- Double-acting piston of a pneumatic gripper; it drives a wedge through a steel shank.
- Bore: 74 mm, honed and hard anodised. From the lower stop to the roof is 21 mm, of which 12 mm must remain as travel.
- Lower stop: a ring 58 to 66 mm across. Within it is a well 15 mm across and 3.4 mm deep.
- Roof: flat, but a bush flange 27 mm across hangs 1.5 mm below it.
- Shank: 15.93 mm, with an M8 thread in its end, which stands 4 mm below the roof when the piston is up.
- Air at 3 to 8 bar: up to 3,440 N up and 3,280 N down, and about 2,600 N sideways if one jaw takes the whole load.
- Magnetic switches outside the aluminium wall, 42.8 mm from the axis, must sense it.
- 400 needed a year.

With 21 mm between the stops and 12 mm of travel, the piston gets 9 mm. Guide, seal, magnet and screw all have to fit in that. I turn it from 7075-T6 and hard anodise it.

The rim is 73.6 mm, so metal never touches the bore. A PTFE guide strip 2.5 mm wide carries the side load at 2,600 / (74 × 2.5) = 14 MPa, a rare load that needs a test. Above it a 2.5 mm O-ring has 2.1 mm between its groove's floor and the bore, so it is squeezed by 16 percent. A ring magnet, 66 mm across, is glued into the top face.

Only the 36 mm hub meets the roof. It stands 0.4 mm above the rest, which spares the magnet and lets air spread. A dish of 28 mm takes the bush's flange.

The shank centres in a 16 mm socket. A low-head M8 screw sits 2 mm deep from below, and its head hangs in the lid's well. The groove for the screw's O-ring is only 11 mm across, so the head's rim clamps through solid metal.

The part in build123d (millimetres):

```python
"""Piston. Carries guide ring, seal and magnet ring, and is centred on the wedge's shank"""

from build123d import *

LEAD_IN = 0.3
CLEARANCE = {2.5: 2.9, 4: 4.5, 6: 6.6, 8: 8.4}  # ISO 273 holes
BORE_D = 74
PISTON_H, PISTON_D, PISTON_HUB_D = 9, BORE_D - 0.4, 36
PISTON_GLAND_D = 69.8
PISTON_GLAND = (4.2, 7.4)
BAND_T = 1.5
BAND_PLAY = 0.12
BAND_GROOVE = (0.8, 3.4)
BAND_BORE = BORE_D - BAND_PLAY - 2 * BAND_T  # the hard anodising of bore and groove takes nearly half of the play
MAGNET_D, MAGNET_BORE, MAGNET_H, MAGNET_Z, GLUE_GAP = 66, 56, 2, 6.6, 0.1
SOCKET_DEPTH, DISH_D, DISH_DEPTH = 4, 28, 1.7  # the dish takes the bush's flange
PISTON_SCREW = 8
HEAD_SEAT_D = 13.5
HEAD_SEAT_DEPTH = 2
SCREW_GLAND_D = 11
SCREW_GLAND_DEPTH = 0.75
ROD_D = 16


def turned(profile):
    """A solid of revolution about Z from (radius, z) corners."""
    with BuildPart() as part:
        with BuildSketch(Plane.XZ):
            Polygon(*profile, align=None)
        revolve(axis=Axis.Z)
    return part.part


def ring(outer, inner, z0, z1):
    return turned([(inner / 2, z0), (outer / 2, z0), (outer / 2, z1), (inner / 2, z1)])


rim, crown, dish, socket = PISTON_D / 2, MAGNET_Z + MAGNET_H, PISTON_H - DISH_DEPTH, PISTON_H - SOCKET_DEPTH
with BuildPart() as piston:
    add(turned([(0, 0), (rim - LEAD_IN, 0), (rim, LEAD_IN), (rim, crown - LEAD_IN), (rim - LEAD_IN, crown),
                (PISTON_HUB_D / 2, crown), (PISTON_HUB_D / 2, PISTON_H), (0, PISTON_H)]))
    add(ring(BORE_D, BAND_BORE, *BAND_GROOVE), mode=Mode.SUBTRACT)
    add(ring(BORE_D, PISTON_GLAND_D, *PISTON_GLAND), mode=Mode.SUBTRACT)
    add(ring(MAGNET_D + GLUE_GAP, MAGNET_BORE - GLUE_GAP, MAGNET_Z, crown), mode=Mode.SUBTRACT)
    add(turned([(0, 0), (HEAD_SEAT_D / 2, 0), (HEAD_SEAT_D / 2, HEAD_SEAT_DEPTH), (CLEARANCE[PISTON_SCREW] / 2, HEAD_SEAT_DEPTH),
                (CLEARANCE[PISTON_SCREW] / 2, socket - SCREW_GLAND_DEPTH), (SCREW_GLAND_D / 2, socket - SCREW_GLAND_DEPTH), (SCREW_GLAND_D / 2, socket),
                (ROD_D / 2, socket), (ROD_D / 2, dish - LEAD_IN), (ROD_D / 2 + LEAD_IN, dish), (DISH_D / 2, dish), (DISH_D / 2, PISTON_H), (0, PISTON_H)]), mode=Mode.SUBTRACT)

result = piston.part
```
